A small portable tripod folds when its user pulls one sliding piece up the central column. That piece joins the inner ends of three braces. We need 200 a year.

Datum: column axis and the piece's underside.
- The column is 12 mm in diameter. The piece slides 63.5 mm along it by hand.
- With the legs open, its underside rests on a 15 mm flange round the column.
- Three braces, 120° apart, are 3 mm thick with 8 mm wide rounded ends. Each turns on a 2.5 mm rivet, 12 mm from the axis and 5 mm up.
- The braces swing from 7° to 85° below level.
- Each brace can pull outward with 25 N.
- Two fingers lift the piece with up to 20 N.
- Indoor use.

Three forks, a bearing and a finger grip in one small piece suit powder printing in PA12, which needs no mould for 200 a year.

The body is 17 mm in diameter and 17 mm high. Its 12.3 mm bore gives 0.3 mm of play, and the length keeps it from cocking when pulled unevenly. Each fork is 9 mm wide with a 3.4 mm slot. The slots are open underneath, so the braces can hang almost upright when folded. At 25 N the rivet bears on the cheeks with 25 / (2.5 × 5.6) = 1.8 MPa.

Two wings, 50 mm across, take the fingers. They are 3 mm thick, and the brace slots leave about 8 mm of width at the root. With 10 N acting 12 mm out, the stress there is 120 / 12 = 10 MPa, low for PA12. The tips droop to keep the fingers from slipping off.

The part in OpenSCAD (millimetres):

```openscad
// Brace ring. Slides on the column; two finger wings pull it up to fold the legs.

$fn = 96;

PLAY = 0.3;
BRACE_RIVET = 2.5;
BRACE_W = 8;
PLATE_T = 3;
BRACE_IN = 12;
FORK_W = 9;
COLUMN_D = 12;
RING_D = 17;
RING_H = 17;
RING_PIN = 5;
WING_SPAN = 50;
WING_W = 10;

CHAMFER = 0.5;
eps = 0.01;

tip = WING_SPAN / 2;
bore_r = (COLUMN_D + PLAY) / 2;

// A chamfer at the mouth of a bore that runs up from the origin.
module lead_in(d, size = 0.4) {
    translate([0, 0, -eps])
        cylinder(h = 2 * size + eps, r1 = d / 2 + size + eps, r2 = d / 2 - size);
}

// A pivot's hole through a lug or fork of this width, with a lead-in at each end.
module rivet_hole(d, width) {
    cylinder(h = width + 2 * eps, d = d + 0.2, center = true);
    for (side = [0, 1])
        mirror([0, 0, side])
            translate([0, 0, -width / 2])
                lead_in(d + 0.2, 0.3);
}

module sleeve() {
    rotate_extrude()
        polygon([
            [0, 0], [RING_D / 2, 0], [RING_D / 2, RING_H - CHAMFER],
            [RING_D / 2 - CHAMFER, RING_H], [0, RING_H]
        ]);
}

module wings() {
    rotate([90, 0, 90])
        linear_extrude(WING_W, center = true)
            for (side = [0, 1])
                mirror([side, 0])
                    polygon([
                        [0, 11.5], [tip - 7, 11.5], [tip, 9],
                        [tip - 1, 6.5], [tip - 7, 8.5], [0, 8.5]
                    ]);
}

module fork() {
    rotate([90, 0, 0])
        linear_extrude(FORK_W, center = true) {
            translate([-BRACE_IN / 2, -4.5])
                square([BRACE_IN / 2, 9]);
            circle(4.5);
        }
}

module fork_cut() {
    translate([0.6, 0, -0.5])
        cube([BRACE_W + 2, PLATE_T + 0.4, 2 * RING_PIN + 4], center = true);
    rotate([90, 0, 0])
        rivet_hole(BRACE_RIVET, FORK_W);
}

module at_forks() {
    for (azimuth = [0, 120, 240])
        rotate([0, 0, azimuth])
            translate([BRACE_IN, 0, RING_PIN])
                children();
}

module column_bore() {
    translate([0, 0, -eps])
        cylinder(h = RING_H + 2 * eps, r = bore_r);
    translate([0, 0, RING_H - CHAMFER])
        cylinder(h = CHAMFER + eps, r1 = bore_r, r2 = bore_r + CHAMFER + eps);
}

difference() {
    union() {
        sleeve();
        wings();
        at_forks() fork();
    }
    at_forks() fork_cut();
    column_bore();
}
```
